Inside a robot's wrist, torque must turn a right angle from a hollow drive shaft to a cross shaft. From the point where the axes meet, a 35 × 72 × 17 mm ball bearing sits at 31 to 48 mm, and a lip seal runs on a 35 mm shaft at 54 to 62 mm. The drive shaft begins at 63.5 mm; its 32 mm socket has an open slot, 25 mm long, for a 6 mm key. This shaft stays in the forearm, and the gear must slide out of it with the wrist. A 22 mm shaft runs through the middle at another speed, with a 22 × 28 × 4 mm seal between the two. The mating gear has 20 straight mitre teeth of module 2.5. The teeth lie in a 64 mm bore. Torque is 17 N m, 42 at peak, and backlash must be adjustable. 3,000 a year.

Gear and stem are one piece, because a 24 mm bore for the inner shaft leaves no wall for a separate hub. It is turned from 16MnCr5, the teeth and keyseat are milled, and after case hardening the seats are ground.

- Twenty matching teeth give 1:1. At peak they carry about 42 / 0.0215 = 1,950 N, some 290 MPa at the root, which asks for a hardened case.
- The shoulder stands at 30.5 mm, half a millimetre before the bearing. A chosen shim fills the gap and sets the backlash. In a plain corner at the shoulder a grinding wheel leaves a radius, which would hold the shim off. So an undercut to DIN 509, F 0.6 × 0.3, is turned in before hardening.
- The teeth press the gear back against shim and bearing. A circlip groove behind the bearing keeps it from sliding forward into its mate.
- Right behind the bearing, at 48 mm, that groove would limit the adjustment. Its far side would be 19.1 mm from the shoulder, and bearing and circlip take 18.5, so no shim over 0.6 mm would go in, and one of 0.2 mm would leave 0.4 mm of play. So the groove starts at 48.5 mm, and a second shim goes between bearing and circlip, chosen so that the two shims make 1 mm together. That leaves 0.1 mm of play, whatever the first shim.
- The 35 mm journal runs on to 63 mm, so bearing and lip seal share one ground diameter.
- The stem's end is 0.04 mm under the socket and slides out with its key. The keyseat leaves 1.5 mm over the bore; torsion in the plain stem is only 10 MPa.

The model, in CadQuery:

```python
"""Bend mitre gear."""

import math
import cadquery as cq

LEAD_IN = 0.5
SEAT = 0.01  # on a bearing's tight ring, k5 or M6; its other ring slides, in H7 or on g6
SLIP = 0.04  # shaft under hole
RUN = 0.1
BACKLASH = 0.15  # of a pair of gears; the teeth of each are thinned by half of it
SHIM = 0.5  # chosen in steps of 0.05, to set each mitre pair to that same backlash
KEY_W, KEY_H, KEY_SEAT, KEY_LONG = 6, 4, 2.5, 20  # DIN 6885-3
CIRCLIP_GROOVE, CIRCLIP_T = 33, 1.5  # DIN 471: groove, thickness
BEND_TUBE_SOCKET = 32
MODULE, TEETH, TOE, HEEL, BACK = 2.5, 20, 18, 27, 31
STEM_JOURNAL, STEM_KEY, STEM_END, STEM_BORE = 63, 76, 93, 24
JOURNAL, BEARING_WIDTH = 35, 17  # 6207
SEAL, SEAL_WIDTH = 28, 4  # Twist stem seal


def polar(r, angle):
    return r * math.cos(math.radians(angle)), r * math.sin(math.radians(angle))


def half_tooth(module, teeth, r):
    """Half the angle that a 20 degree involute tooth takes at radius r."""
    pitch_r, pressure = module * teeth / 2, math.radians(20)
    here = math.acos(min(1, pitch_r * math.cos(pressure) / r))
    return math.degrees((math.pi * module - BACKLASH) / (4 * pitch_r) + math.tan(pressure) - pressure - math.tan(here) + here)


def mitre_gap():
    """One side of a mitre gear's gap on the back cone, from root to tip, about the +x half plane; the apex is the origin."""
    cone, teeth = MODULE * TEETH / math.sqrt(2), TEETH * math.sqrt(2)
    foot, over = cone * math.cos(math.radians(20)), cone + 1.2 * MODULE
    flank = [polar(r, 180 / teeth - half_tooth(MODULE, teeth, r)) for r in (foot, (foot + over) / 2, over)]
    height, half = flank[0]
    root = (height - 0.6 * half, 0)
    return [cq.Vector(h / math.sqrt(2), w, (2 * cone - h) / math.sqrt(2)) for h, w in [root, *flank]]


def mitre_teeth():
    """The gaps between the teeth, to be cut from the blank."""
    bottom, *flank = mitre_gap()
    other = [cq.Vector(p.x, -p.y, p.z) for p in flank]
    rims = []
    for k in (0.6, 1.2):
        arcs = [cq.Edge.makeThreePointArc(*(p * k for p in arc)) for arc in (flank[::-1], (flank[0], bottom, other[0]), other)]
        rims.append(cq.Wire.assembleEdges([*arcs, cq.Edge.makeLine(other[-1] * k, flank[-1] * k)]))
    gap = cq.Solid.makeLoft(rims, True)
    return cq.Compound.makeCompound(
        [gap.moved(cq.Location((0, 0, 0), (0, 0, 1), 360 * (k + 0.5) / TEETH)) for k in range(TEETH)])


pitch_r, rise = MODULE * TEETH / 2, MODULE / math.sqrt(2)
tip_r = pitch_r + rise
collar_r = 43 / 2
shoulder = BACK - SHIM
r = (JOURNAL + SEAT) / 2
stem_r = (BEND_TUBE_SOCKET - SLIP) / 2
seal_floor = STEM_END - SEAL_WIDTH

# The half section, with a lead-in on each square outer corner
mitre = (
    cq.Workplane("XZ")
    .polyline([
        (TOE * tip_r / (pitch_r - rise), TOE),
        (tip_r, pitch_r - rise),
        (tip_r, HEEL - LEAD_IN),
        (tip_r - LEAD_IN, HEEL),
        (collar_r, HEEL),
        (collar_r, shoulder - LEAD_IN),
        (collar_r - LEAD_IN, shoulder),
        (r, shoulder),
        (r, STEM_JOURNAL - LEAD_IN),
        (r - LEAD_IN, STEM_JOURNAL),
        (stem_r, STEM_JOURNAL),
        (stem_r, STEM_END - LEAD_IN),
        (stem_r - LEAD_IN, STEM_END),
        (SEAL / 2 + LEAD_IN, STEM_END),
        (SEAL / 2, STEM_END - LEAD_IN),
        (SEAL / 2, seal_floor),
        (STEM_BORE / 2 + LEAD_IN, seal_floor),
        (STEM_BORE / 2, seal_floor - LEAD_IN),
        (STEM_BORE / 2, TOE + LEAD_IN),
        (STEM_BORE / 2 + LEAD_IN, TOE),
    ])
    .close()
    .revolve(360, (0, 0, 0), (0, 1, 0))
)

# DIN 509, F 0.6 x 0.3, where a ground seat meets the shoulder. The cutter's ramps run on past both faces.
undercut = (
    cq.Workplane("XZ")
    .moveTo(r + 0.4, shoulder - 0.2)
    .lineTo(r + 2.5, shoulder + 0.1)
    .lineTo(r + 0.3, shoulder + 3.6)
    .lineTo(r - 0.3, shoulder + 1.4)
    .lineTo(r - 0.3, shoulder + 0.4)
    .tangentArcPoint((r + 0.3, shoulder - 0.2), relative=False)
    .close()
    .revolve(360, (0, 0, 0), (0, 1, 0))
)

# A second shim, between bearing and circlip, makes 1 mm with the first
circlip_groove = (
    cq.Workplane("XY", origin=(0, 0, BACK + BEARING_WIDTH + SHIM))
    .circle(JOURNAL - CIRCLIP_GROOVE / 2)
    .circle(CIRCLIP_GROOVE / 2)
    .extrude(CIRCLIP_T + RUN)
)

# The seat of a parallel key on the +x side of the shaft
keyseat = (
    cq.Workplane(cq.Plane((BEND_TUBE_SOCKET / 2 - KEY_SEAT, 0, STEM_KEY), (0, 0, 1), (1, 0, 0)))
    .slot2D(KEY_LONG, KEY_W)
    .extrude(KEY_H)
)

result = mitre.cut(undercut).cut(circlip_groove).cut(mitre_teeth()).cut(keyseat)
```
